The tilting "face" of a night-vision camera, behind a helmet's round opening. Datum: ball's centre, front at -y, z up; mm. Yearly need: 100,000.
- Helmet lip: 35.5 from centre.
- Rear half: meets at y 0; 2 mm screws from behind at x 12, z 24 and x -13, z -22. Round each screw, a socket 5.3 across takes this half's boss, up to y 0.8.
- Pivot discs: radius 19.3, from 24.6 to 26.1 out on both sides, each with a keyway 1.95 wide in front.
- Main board: front face at y -11.5, holes at x ±20, z 12 and -10. Its card socket and tab, 16.6 wide and 2.9 thick together, point down to z -25.8. A reset plunger is at x 12.5, y -12.3.
- Infrared lamp board: front face at y -24.2, holes at z ±14. Its light must get out, but not into the lens. A foam ring, 18.6 outside and 2 thick, lies on it.
- Lens: 13.2 across, front at y -33.7.
- Microphone boot: 5.2 across, front at y -22.3, x -14.6, z -16.

The lamps settle the material: a black polycarbonate that passes infrared hides them and needs no windows. It is moulded as a 1.8 mm shell of 34.5 mm radius.

Light could still creep through the shell into the lens. A tube round the lens hole therefore reaches back to y -25.55 and squeezes the foam from 2 to 1.35 mm. But the tube is of the same polycarbonate, so its 1.8 mm wall passes infrared too and alone wouldn't keep it from the lens. The whole bore of the lens hole and tube is therefore coated with a carbon-black paint that blocks infrared and suits polycarbonate, at most 0.05 mm thick; this still leaves 0.2 mm round the lens. The face is masked meanwhile, since paint there would dim the lamps.

Both boards screw to posts from behind. Posts are 5 mm across with 1.75 mm pilots, since polycarbonate cracks under a lasting hoop strain.

The underside has a flat and a finger scoop. There a window of 17 x 3.3 mm fits round card socket and tab, with a 1.4 mm reset pinhole beside it.

The microphone boot presses into a 5 mm pocket behind a 1.4 mm hole. Inner lugs and keys hold the pivot discs.

Face details stand 0.4 mm proud or sunk, so the proudest still passes the lip by 0.6 mm.

The model, in FreeCAD:

```python
"""Ball front."""

import FreeCAD as App
import Part
from FreeCAD import Vector
from math import cos, radians, sin, tan

SIDES = (1, -1)
DRAFT = 0.7  # ribs, bosses and bores
SLOPE = tan(radians(3))  # faces that lie along the pull of a half shell are shallow cones
PC_PILOT, PC_BOSS = 1.75, 5  # polycarbonate cracks under a lasting hoop strain
SPIGOT = 0.8
BOARD = 1.2  # thickness of the boards
BALL_R, BALL_WALL, BALL_X = 34.5, 1.8, 27.5
FACET, FACET_ANGLE = 30.2, 70  # the flat underneath
SCOOP_R, SCOOP_Z, SCOOP_END, RESET_X, RESET_HOLE = 12, -25.6, -6.5, 12.5, 1.4
LENS_HOLE, MIC_AT, MIC_HOLE = 13.8, (-14.6, -16), 1.4
EYE_X, EYE, EYE_W, RELIEF = 11.6, 7.8, 1, 0.4
BROW_PAD = [(2.3, 14.5), (7.5, 14.5), (7.5, 22.6), (2.3, 24)]
FACE_LINES = [[(0, 13.4), (7.6, 13.4), (16.2, 17.3), (20.3, 11.5), (22.3, 5.8), (22, -2.5), (17.8, -7), (12.5, -14), (10.5, -19)],
              [(22.3, 5.8), (18, 5.7), (13.5, 4.6)], [(18, 5.7), (19.7, 0), (16.9, -4), (17.8, -7)], [(16.9, -4), (14, -5.4), (9.5, -5.6), (6.8, -4.4)]]
FACE_LINE_W, MOUTH_Z, MOUTH_PITCH, MOUTH_SLOT = 0.6, -16.2, 4.2, (7.4, 1.3)
BALL_SCREWS = [(12, 24), (-13, -22)]
MAIN_Y = -11.5
MAIN_TAB_W = 16.6
CARD_SOCKET = (13.85, 15.95, 1.68)
CARD_PLAY = 0.2
MAIN_HOLES = [(s * 20, z) for s in SIDES for z in (12, -10)]
LED_Y = -24.2
LED_HOLES = [(0, s * 14) for s in SIDES]
BAFFLE_Y = -25.55
BAFFLE_T = 1.8  # passes infrared too, so the whole bore is painted black, at most 0.05 thick
MIC_Y, MIC_BOOT, MIC_BOOT_H = -22.3, 5.2, 2.6
CHEEK_X = 24.6
CHEEK_R = 19.3
CHEEK_LAP = 1.5
CHEEK_KEY = 1.8
X, Y, Z = Vector(1, 0, 0), Vector(0, 1, 0), Vector(0, 0, 1)


def turned(points, way=Z, at=(0, 0, 0)):
    """An outline of (radius, height) revolved about an axis."""
    out = X if abs(way.x) < 0.5 else Z
    corners = [Vector(at) + out * r + way * h for r, h in points]
    return Part.Face(Part.makePolygon([*corners, corners[0]])).revolve(Vector(at), way, 360)


def peg(at, way, d, length, draft=DRAFT):
    """A round boss or hole of diameter d at its tip, which widens along the way."""
    if draft:
        return Part.makeCone(d / 2, d / 2 + length * tan(radians(draft)), length, Vector(at), way)
    return Part.makeCylinder(d / 2, length, Vector(at), way)


def rib(at, way, w, h, length, draft=DRAFT):
    """A rib or notch of w (along x) by h at its tip, which widens along the way."""
    up = way.cross(X)
    ends = []
    for along in (0, length):
        grow = along * tan(radians(draft))
        corners = [Vector(at) + way * along + X * (i * (w / 2 + grow)) + up * (j * (h / 2 + grow))
                   for i, j in ((1, 1), (-1, 1), (-1, -1), (1, -1))]
        ends.append(Part.makePolygon([*corners, corners[0]]))
    return Part.makeLoft(ends, True, True)


def globe(r):
    """A sphere with its poles to the sides and its seam to the rear."""
    return Part.makeSphere(r).rotated(Vector(0, 0, 0), Vector(1, 1, 1), 120)


def beyond(at, way, reach=150):
    """All that lies past a plane."""
    box = Part.makeBox(2 * reach, 2 * reach, reach, Vector(-reach, -reach, 0))
    box.Placement = App.Placement(Vector(at), App.Rotation(Z, way))
    return box


def drawn_out(wire, length=60):
    """A front view drawn out from the seam to the front."""
    return Part.Face(wire).extrude(Y * -length)


def lines(paths, width):
    """Narrow bands along open paths."""
    bands = []
    for path in paths:
        for (ax, az), (bx, bz) in zip(path, path[1:]):
            a, b = Vector(ax, 0, az), Vector(bx, 0, bz)
            step = (b - a).normalize()
            a, b = a - step * (width / 4), b + step * (width / 4)
            aside = step.cross(Y) * (width / 2)
            bands.append(drawn_out(Part.makePolygon([a - aside, b - aside, b + aside, a + aside, a - aside])))
    return bands[0].multiFuse(bands[1:]).removeSplitter()


def slot(x, z, length, width):
    """An upright slot with round ends."""
    r, h = width / 2, (length - width) / 2
    a, b = Vector(x + r, 0, z + h), Vector(x - r, 0, z + h)
    c, d = Vector(x - r, 0, z - h), Vector(x + r, 0, z - h)
    return drawn_out(Part.Wire([
        Part.Arc(a, Vector(x, 0, z + h + r), b).toShape(),
        Part.LineSegment(b, c).toShape(),
        Part.Arc(c, Vector(x, 0, z - h - r), d).toShape(),
        Part.LineSegment(d, a).toShape(),
    ]))


def flats(x, r, slope=SLOPE):
    """What is left between two side flats at x, which fall away from radius r."""
    return turned([(0, -x - r * slope), (60, -x + (60 - r) * slope), (60, x - (60 - r) * slope), (0, x + r * slope)], X)


def pilot(at, way, depth, d=PC_PILOT):
    """The hole for a tapping screw, with lead-in and draft; past the screw it cores out the boss."""
    r = d / 2
    return turned([(0, -0.2), (r + 0.4, -0.2), (r, 0.3), (r - depth * tan(radians(0.55)), depth), (0, depth)], way, at)


FACET_WAY = Vector(0, -cos(radians(FACET_ANGLE)), -sin(radians(FACET_ANGLE)))


def scoop(t):
    """The finger scoop, into which the card stands out by 1.2."""
    return peg((0, SCOOP_END + t, SCOOP_Z - SCOOP_R), -Y, 2 * (SCOOP_R + t), 21, 1)


def ball_form(t=0):
    """The front half of the ball without its openings, t inside its skin."""
    form = globe(BALL_R - t).common(flats(BALL_X - 0.7 * t, CHEEK_R - CHEEK_LAP, SLOPE / 2 if t else SLOPE))
    form = form.cut(beyond((0, 0, 0), Y))
    return form.cut([beyond(FACET_WAY * (FACET - t), FACET_WAY), scoop(t)]).removeSplitter()


def ball_room():
    """The room in the ball half, less the lugs and keys that hold the pivot discs (CHEEK)"""
    room = ball_form(BALL_WALL)
    room = room.cut([rib((s * (CHEEK_X - 0.8), -(CHEEK_R - 2.5), 0), -Y, 1.2, 8, 9) for s in SIDES])
    return room.cut([rib((s * (CHEEK_X + 0.7), -(CHEEK_R - CHEEK_LAP + 0.1), 0), -Y, 2.6, CHEEK_KEY, 7) for s in SIDES])


def cheek_windows():
    return [peg((s * (CHEEK_X + 1), 0, 0), X * s, 2 * (CHEEK_R - CHEEK_LAP), 4, 0) for s in SIDES]


def card_and_reset_holes(length=10):
    """A window that the board's tab and the card socket fill, and the pinhole in line with the reset switch's side plunger"""
    window = rib((0, MAIN_Y + (BOARD - CARD_SOCKET[2]) / 2, SCOOP_Z + 2.2), -Z, MAIN_TAB_W + 2 * CARD_PLAY, BOARD + CARD_SOCKET[2] + 2 * CARD_PLAY, length)
    return [window, peg((RESET_X, MAIN_Y - 0.8, SCOOP_Z + 0.5), -Z, RESET_HOLE, length)]


def make_ball_front():
    mic_x, mic_z = MIC_AT
    posts = [((x, y, z), depth) for y, depth, places in ((MAIN_Y, 10.5, MAIN_HOLES), (LED_Y, 5.3, LED_HOLES)) for x, z in places]

    # light baffle, posts and the microphone's pocket
    inside = peg((mic_x, MIC_Y + MIC_BOOT_H, mic_z), -Y, MIC_BOOT + 2.2, 10)
    inside = inside.fuse(peg((mic_x + 1, MIC_Y + MIC_BOOT_H, mic_z - 3.8), -Y, 4, 8))  # tied to the boss below it
    inside = inside.cut([peg((mic_x, MIC_Y, mic_z), Y, MIC_BOOT - 0.2, 4), peg((mic_x, MIC_Y, mic_z), -Y, 3.6, 9, -1)])
    inside = inside.fuse([peg((0, BAFFLE_Y, 0), -Y, LENS_HOLE + 2 * BAFFLE_T, 8),
                          *[peg(at, -Y, PC_BOSS, BALL_R + at[1], 0.55) for at, _ in posts],
                          *[peg((x, 0, z), -Y, PC_BOSS, BALL_R, 0.55) for x, z in BALL_SCREWS]]).removeSplitter()

    # panel lines and the slots of the mouth
    bands = lines(FACE_LINES, FACE_LINE_W)
    slots = [slot(i * MOUTH_PITCH, MOUTH_Z, *MOUTH_SLOT) for i in range(-2, 3)]
    sunk = bands.fuse([bands.mirror(Vector(0, 0, 0), X), *slots]).removeSplitter()
    sunk = sunk.cut(globe(BALL_R - RELIEF))

    # brow pads and eye rings
    corners = [Vector(x, 0, z) for x, z in BROW_PAD]
    pad = drawn_out(Part.makePolygon([*corners, corners[0]]))
    pad = pad.makeFillet(0.9, [e for e in pad.Edges if e.BoundBox.YLength > 1])
    ring = peg((EYE_X, 0, 0), -Y, EYE, 60, 0).cut(peg((EYE_X, 0, 0), -Y, EYE - 2 * EYE_W, 60, 0))
    raised = [shape.common(globe(BALL_R + RELIEF)).cut(globe(BALL_R - RELIEF)) for shape in (pad, ring)]
    raised += [shape.mirror(Vector(0, 0, 0), X) for shape in raised]

    ball = ball_form().cut(ball_room().cut(inside))
    ball = ball.fuse([peg((x, SPIGOT, z), -Y, PC_BOSS, SPIGOT, 0) for x, z in BALL_SCREWS]).removeSplitter()
    ball = ball.cut([peg((0, BAFFLE_Y + 1, 0), -Y, LENS_HOLE - 0.2, 12), peg((mic_x, MIC_Y, mic_z), -Y, MIC_HOLE, 8, 0),
                     *cheek_windows(), *card_and_reset_holes(),
                     *[pilot((x, SPIGOT, z), -Y, 15) for x, z in BALL_SCREWS],
                     *[pilot(at, -Y, depth) for at, depth in posts]])
    ball = ball.fuse(raised).removeSplitter()
    return ball.cut(sunk).removeSplitter()


result = make_ball_front()
Part.show(result)
```
